The top edge of an awning's front cover is painted aluminium. Each time the room closes, a painted slat slides in behind that edge and then rests on it through every mile on the road. This part keeps paint off paint.

- Cover edge: a 1.6 mm wall that ends in a 2.6 mm round bead, 886 mm long.
- Slat: 854 mm long, pressed on with 92 N in all.
- Cloth may also brush the edge as it runs out beneath it.
- It must go on by hand, without fasteners, and stay on under road vibration.
- 2,000 closings, -30 to +60 °C, rain and grit.
- Quantity: 30,000 a year.

The load is light, 92 N / 854 mm = 0.11 N per mm, so low friction and a firm grip matter more than strength. HDPE slides well on paint, needs no grease and can be extruded as a thin clip, cut to the cover's 886 mm.

The section is a 1 mm wall bent round the bead. Its inside diameter is 2.2 mm on a 2.6 mm bead, so it stays sprung on. It wraps 264 degrees, well past the bead's widest point, and cannot lift off without opening.

The free gap between its rounded lips is 1.4 mm. On the bead the middle of the clip's wall opens from 1.6 to 1.8 mm radius, so the wrap falls to 264 × 1.6 / 1.8 = 235 degrees and the gap grows to about 2.2 mm. The cover's wall is 1.6 mm, so the lips stand about 0.3 mm clear of each face and press on the back of the bead instead. The gap is still 0.4 mm narrower than the bead, and that keeps the glide on. Fitted, the edge is about 4.6 mm thick and round on every side that slat or cloth can touch.

CAD program (FreeCAD, mm):

```python
"""Cover glide."""

import math

import FreeCAD as App
import Part
from FreeCAD import Vector


def polar(centre, radius, angle):
    a = math.radians(angle)
    return centre + Vector(0, radius * math.cos(a), radius * math.sin(a))


CASE_L = 888
FRONT = Vector(0, -28, 82)
BROW_R = 25
FRONT_R = 63.5
BROW_START = 94
FRONT_START = 122
BROW = polar(FRONT, FRONT_R - BROW_R, FRONT_START)
COVER_T, COVER_GAP, COVER_FLAT, COVER_BEAD = 1.6, 1, 19.8, 2.6
GLIDE_T, GLIDE_GRIP = 1, 0.2  # the glide is sprung onto the cover's bead
COVER_EDGE = polar(polar(BROW, BROW_R - COVER_T / 2, BROW_START), COVER_FLAT, BROW_START - 90)


def wall(thickness, centre, radius, start, end):
    """Draws a wall with round tips along an arc."""
    inner, outer = radius - thickness / 2, radius + thickness / 2
    middle = (start + end) / 2
    start_tip = polar(polar(centre, radius, start), thickness / 2, start - 90)
    end_tip = polar(polar(centre, radius, end), thickness / 2, end + 90)
    arcs = [
        Part.Arc(polar(centre, outer, start), polar(centre, outer, middle), polar(centre, outer, end)),
        Part.Arc(polar(centre, outer, end), end_tip, polar(centre, inner, end)),
        Part.Arc(polar(centre, inner, end), polar(centre, inner, middle), polar(centre, inner, start)),
        Part.Arc(polar(centre, inner, start), start_tip, polar(centre, outer, start)),
    ]
    return Part.Face(Part.Wire([arc.toShape() for arc in arcs]))


wrap = 132  # to each side, past the bead's widest
half_length = CASE_L / 2 - COVER_GAP
profile = wall(
    GLIDE_T,
    COVER_EDGE,
    (COVER_BEAD + GLIDE_T) / 2 - GLIDE_GRIP,
    BROW_START - 90 - wrap,
    BROW_START - 90 + wrap,
)
profile.translate(Vector(-half_length, 0, 0))
glide = profile.extrude(Vector(2 * half_length, 0, 0))

result = glide
Part.show(result)
```
